This is the floor of an optical encoder on a motor's rear face. Heights are from that face; X points from the shaft toward the plug.

Motor: 12 mm bore, two M2.5 threads at Y ±9.525, shaft 6.34. The disc's hub, 13 across, starts at 2.6.

Circuit board: underside at 4.5, screws for plastic (2 mm) at X 22.5, Y ±6.2. Its reader has two 1.5 mm pins at X 11, Y ±4.2, reaching down to 2.7. The board slides in toward the shaft, and these pins must stop it within 0.1 of the disc's track.

Cover: walls 1.2 thick, standing at height 2. Outside it is round (radius 14.8), with a nose 20 wide to X 27.5, a porch 16.2 wide to X 33, and two ears of radius 3.9 at Y ±22, screwed down at height 5.5. 10,000 a year.

Position comes from the moulding itself, so the material is PBT-GF30, which is stiff and takes up little water. A plain round pilot would need play in the 12 mm bore. This one is a 7° cone, 12.04 at its root, and the two M2.5 screws draw it in until there is none.

For the reader's pins there is a vee on one side and a flat on the other, both open toward the plug. The vee fixes the board both ways and the flat stops it turning, without forcing two pins into two holes. Their tops, at 4.5, also carry the board.

The plate is 2 thick and follows the cover's outline. Bosses 4.6 across with 1.7 pilot holes rise to 4.5 for the board and 5.5 for the cover. A half-round rim, 1 high, centres the cover on the side away from the plug.

The part in build123d (millimetres):

```python
"""Encoder base. z = 0 is the motor's rear face; the plug lies toward -X here, so each X given above has its sign turned."""

import math
from build123d import *

LEAD_IN = 0.3
ENCODER_CIRCLE, ENCODER_SCREW = 19.05, 2.5  # two M2.5, the usual encoder pattern
ENCODER_SEAT_D = 12
NOSE_X, NOSE_W = 27.5, 20
HOUSING_R = 14.8
PORCH_X, PORCH_W = 33, 16.2  # shrouds the plug
HOUSING_WALL = 1.2
HOUSING_DRAFT = 1
HOUSING_CORNER = 1.8
BASE_T, BASE_HOLE, BASE_PILOT_H = 2, 8.5, 1
PILOT_GRIP, PILOT_TAPER = 0.04, 7  # the base's pilot is a cone, which its screws draw into the motor's bore without play
EAR_SPAN, EAR_R, POST_H = 44, 3.9, 5.5  # the cover is screwed down by two low ears, one on either side of the shaft along Y
BOARD_SCREW_AT, BOSS_D = (-22.5, 6.2), 4.6  # mirrored
PLASTIC_PILOT = 1.7
READER_AT = 4.5
LOCATOR_AT = (-11, 4.2)
LOCATOR_D = 1.5
STOP_T, STOP_W = 1.2, 4  # the vee and the flat, which also carry the board
ON = (Align.CENTER, Align.CENTER, Align.MIN)
UNDER = (Align.CENTER, Align.CENTER, Align.MAX)


def tan(degrees):
    return math.tan(math.radians(degrees))


def both_sides(half):
    """A closed outline from its half on +Y."""
    return half + [(x, -y) for x, y in reversed(half) if y]


ENCODER_HOLES = both_sides([(0, ENCODER_CIRCLE / 2)])
COVER_SCREWS, BOARD_SCREWS, LOCATORS = (both_sides([at]) for at in ((0, EAR_SPAN / 2), BOARD_SCREW_AT, LOCATOR_AT))


def nose_outline(near, far, wide, inset):
    with BuildSketch() as outline:
        with Locations((-(near + far) / 2, 0)):
            RectangleRounded(far - near - 2 * inset, wide - 2 * inset, HOUSING_CORNER - inset)
    return outline.sketch


def drafted(outline, high, taper, edge):
    with BuildPart() as body:
        extrude(outline, amount=high, taper=taper)
        if edge:
            fillet(body.faces().sort_by(Axis.Z)[-1].edges(), edge)
    return body.part


def housing_body(high, inset=0, taper=0, edge=0):
    """The encoder's plan, raised: round over the disc, a nose for the board, a porch for the plug and two ears."""
    with BuildPart() as body:
        with BuildSketch() as round_end:
            Circle(HOUSING_R - inset)
        add(drafted(round_end.sketch, high, taper, edge))
        add(drafted(nose_outline(0, NOSE_X, NOSE_W, inset), high, taper, edge))
        add(drafted(nose_outline(0, PORCH_X, PORCH_W, inset), high, taper, 0 if inset else edge))
        with BuildSketch() as ears:
            SlotCenterToCenter(EAR_SPAN, 2 * (EAR_R - inset), rotation=90)
        add(drafted(ears.sketch, min(high, POST_H + HOUSING_WALL - BASE_T - inset), taper, edge))
    return body.part


def locator_stops():
    """A vee for one pin of the reading module and a flat for the other, both open toward the plug."""
    face, half = LOCATOR_D / 2, STOP_W / 2
    apex, back = face * math.sqrt(2), (face + STOP_T) * math.sqrt(2)
    with BuildSketch() as stops:
        with Locations(LOCATORS[0]):
            Polygon(*both_sides([(back, 0), (back - half, half), (apex - half + STOP_T / 2, half), (apex - half + STOP_T / 2, half - STOP_T / 2), (apex, 0)]), align=None)
        with Locations(LOCATORS[1]):
            Polygon(*both_sides([(face, half), (face + STOP_T, half)]), align=None)
    return stops.sketch


rim, pilot = HOUSING_R - HOUSING_WALL - 0.2, (ENCODER_SEAT_D + PILOT_GRIP) / 2
with BuildPart() as base:
    add(housing_body(BASE_T))
    Cone(pilot - BASE_PILOT_H * tan(PILOT_TAPER), pilot, BASE_PILOT_H, align=UNDER)
    chamfer(base.faces().sort_by(Axis.Z)[0].edges(), LEAD_IN)
    with BuildSketch(Plane.XY.offset(BASE_T)):  # a rim that centres the cover
        Circle(rim)
        Circle(rim - 1.1, mode=Mode.SUBTRACT)
        Rectangle(2 * rim, 2 * rim, align=(Align.MAX, Align.CENTER), mode=Mode.SUBTRACT)
    extrude(amount=1)
    for places, top in ((COVER_SCREWS, POST_H), (BOARD_SCREWS, READER_AT)):
        with Locations(*[(x, y, BASE_T) for x, y in places]):
            Cone(BOSS_D / 2, BOSS_D / 2 - (top - BASE_T) * tan(HOUSING_DRAFT), top - BASE_T, align=ON)
    fillet([e for e in base.edges().filter_by(GeomType.CIRCLE) if abs(e.radius - BOSS_D / 2) < 0.001], 0.3)
    extrude(Pos(0, 0, BASE_T) * locator_stops(), amount=READER_AT - BASE_T)
    Hole(BASE_HOLE / 2)
    with Locations(*ENCODER_HOLES):
        Hole(ENCODER_SCREW / 2 + 0.15)
    with Locations(*COVER_SCREWS, *BOARD_SCREWS):
        Hole(PLASTIC_PILOT / 2)

result = base.part
```
